We need a removable roof with front and rear sides for the measuring chamber of a plate reader. It keeps out light and holds air at up to 40 °C.

Measure x from the left end wall's outer face, y from the walls' front edge, z from the deck.
- End walls: 203 mm deep, 74 mm high with 2 mm top corners, outer faces 333 mm apart. M3 threads in their tops at x 4 and 329, y 16 and 173.
- Deck: covered between the walls with soft foam, 4 mm thick, which reaches 1.7 mm past their front and rear edges.
- Read head: nine 3 mm fibre ferrules at x 202, from y 11 to 132.5, reach z 76 and shift 2.25 mm either way. The bundle's 8 mm end piece must be threaded out at assembly.
- Cuvette holder: stands on the roof, with M3 threads at x 253 and 293, y 76.
- Roof foam: soft, 5 mm thick, glued on top of the hood, with a slit of 5 x 133.5 mm over the ferrules.

Behind the walls there is 12 mm for the hood and 5 mm of insulation. Quantity: 1,000 yearly.

The end walls already close two sides, so the hood can be a plain channel: one sheet, two bends, no corner joints to leak light. I laser cut and fold it from 1.5 mm 5052 aluminium, which takes a bend of one thickness, and anodise it black.

The inside is 203.4 mm wide, 0.2 mm clear of the walls at front and rear. The 1.5 mm inside bends stay clear of the walls' 2 mm corners. The length is 333 mm, flush with both outer faces.

The skirts end 2.8 mm above the deck. They press 1.2 mm into the 4 mm foam, which seals them against light and spills without a flange or more screws.

A slot of 12 x 133.5 mm lets the fibres through. Its width passes the 8 mm end piece with 2 mm each side, and its length leaves more than 1 mm beyond the moving ferrules. The roof foam has to close this slot. Its 5 mm slit would leave a gap of 1 mm on each side of the ferrules, and the full 5 mm between them, open to light and warm air. So I ask the foam's designer for a plain cut in its place, 133.5 mm long and straight above the middle of my slot: it opens for the end piece, then closes round the fibres and lets them slide along it. The hood itself stays the same for this, and the model below holds only the hood, without the roof foam. Six 3.6 mm holes take the wall and cuvette holder screws.

The model, in build123d:

```python
"""Chamber hood.

The origin is not the brief's: x = 0 lies 207 mm from the left end wall's outer face,
y = 0 lies 161 mm behind the walls' front edge, and z = 0 is the roof's underside, 74 mm above the deck.
"""

from math import radians, tan
from build123d import *

UP = (0, 0, 1)
DOWN = (0, 0, -1)
RIGHT = (1, 0, 0)
ADD = Mode.ADD
CUT = Mode.SUBTRACT
lid_x = (20.6, 111)
port_x = sum(lid_x) / 2
lane = -60  # middle of the eight well rows
deck_z = 66
chamber_x = (-199, 118)
chamber_y = (-161, 42)
chamber_h = 74
end_t = 8
hood_t = 1.5
wall_screw_ys, floor_foam_t = (-145, 12), 4
head_x = -5
post_y = -90
channels = [9 * k - 31.5 for k in range(8)]  # SBS rows, pitch 9
cuvette_y = -95
HOLDER = Pos(port_x, cuvette_y, deck_z + chamber_h + hood_t)


def span(middle, size):
    return middle - size / 2, middle + size / 2


def grown(ends, by):
    return ends[0] - by, ends[1] + by


def level(points, z):
    return [(*p[:2], z) for p in points]


def within(frame, points):
    return [tuple((frame * Pos(p)).position) for p in points]


def seats(points, way, frame=Location()):
    """Places whose -z points along way."""
    return [frame * Plane(p, z_dir=-Vector(way)).location for p in points]


def block(x, y, z, r=0, angle=0, mode=ADD, at=((0, 0),)):
    """A rectangle with corners r, extruded from z[0] to z[1] and narrowing by the draft angle; one at each offset."""
    plane = Plane((sum(x) / 2, sum(y) / 2, z[0]), RIGHT, UP if z[1] > z[0] else DOWN)
    with BuildPart() as part:
        with BuildSketch(plane):
            RectangleRounded(x[1] - x[0], y[1] - y[0], r) if r else Rectangle(x[1] - x[0], y[1] - y[0])
        extrude(amount=abs(z[1] - z[0]))
        if angle:
            draft(part.faces() - part.faces().filter_by(Axis.Z), plane, angle)
    with Locations(*at):
        add(part.part, mode=mode)


def prism(plane, corners, extent, mode=ADD):
    """A polygon of (u, v) or (u, v, radius), extruded along the plane's normal."""
    with BuildSketch(plane.offset(extent[0])) as profile:
        Polygon(*[c[:2] for c in corners], align=None)
        for u, v, r in (c for c in corners if len(c) > 2):
            fillet(profile.vertices().sort_by_distance((u, v))[0], r)
    extrude(profile.sketch, extent[1] - extent[0], dir=plane.z_dir, mode=mode)


def beside(path, by):
    """The corners of a path, moved to its left."""
    points = [Vector(p[:2]) for p in path]
    normals = [(b - a).normalized().rotate(Axis.Z, 90) for a, b in zip(points, points[1:])]
    mitres = [normals[0], *[(m + n) / (1 + m.dot(n)) for m, n in zip(normals, normals[1:])], normals[-1]]
    return [tuple(p + m * by)[:2] for p, m in zip(points, mitres)]


def folded(plane, path, t, r, extent):
    """Sheet of thickness t to the left of a path, with bends of inside radius r."""
    far, p = beside(path, t), [Vector(q) for q in path]
    lefts = [(b - a).cross(c - b).Z > 0 for a, b, c in zip(p, p[1:], p[2:])]
    near_side = [path[0], *[(*q, r + t * left) for q, left in zip(path[1:], lefts)], path[-1]]
    far_side = [far[0], *[(*q, r + t * (not left)) for q, left in zip(far[1:], lefts)], far[-1]]
    prism(plane, near_side + far_side[::-1], extent)


def pegs(points, way, d, length, angle=0, mode=ADD):
    with Locations(*seats(points, way)):
        ends = dict(align=(Align.CENTER, Align.CENTER, Align.MAX), mode=mode)
        Cone(d / 2 - length * tan(radians(angle)), d / 2, length, **ends) if angle else Cylinder(d / 2, length, **ends)


def holes(points, way, d, depth, angle=0):
    pegs(points, way, d, depth, angle, CUT)


wall_xs = chamber_x[0] - end_t / 2, chamber_x[1] + end_t / 2
hood_screws = [(x, y, deck_z + chamber_h + hood_t) for x in wall_xs for y in wall_screw_ys]
holder_feet = [(-20, 10, 0), (20, 10, 0)]
fibre_slot = span(head_x, 12), (lane + post_y - 5, lane + channels[-1] + 7)  # the bundle's free ends pass through it

(y0, y1), hem = grown(chamber_y, 0.2), 0.7 * floor_foam_t - chamber_h
with BuildPart() as part:
    folded(Plane.YZ, [(y0, hem), (y0, 0), (y1, 0), (y1, hem)], hood_t, hood_t, grown(chamber_x, end_t))
    block(*fibre_slot, (0, hood_t), 3, mode=CUT)
    holes(level(hood_screws + within(HOLDER, holder_feet), 0), UP, 3.6, hood_t)

result = part.part
```
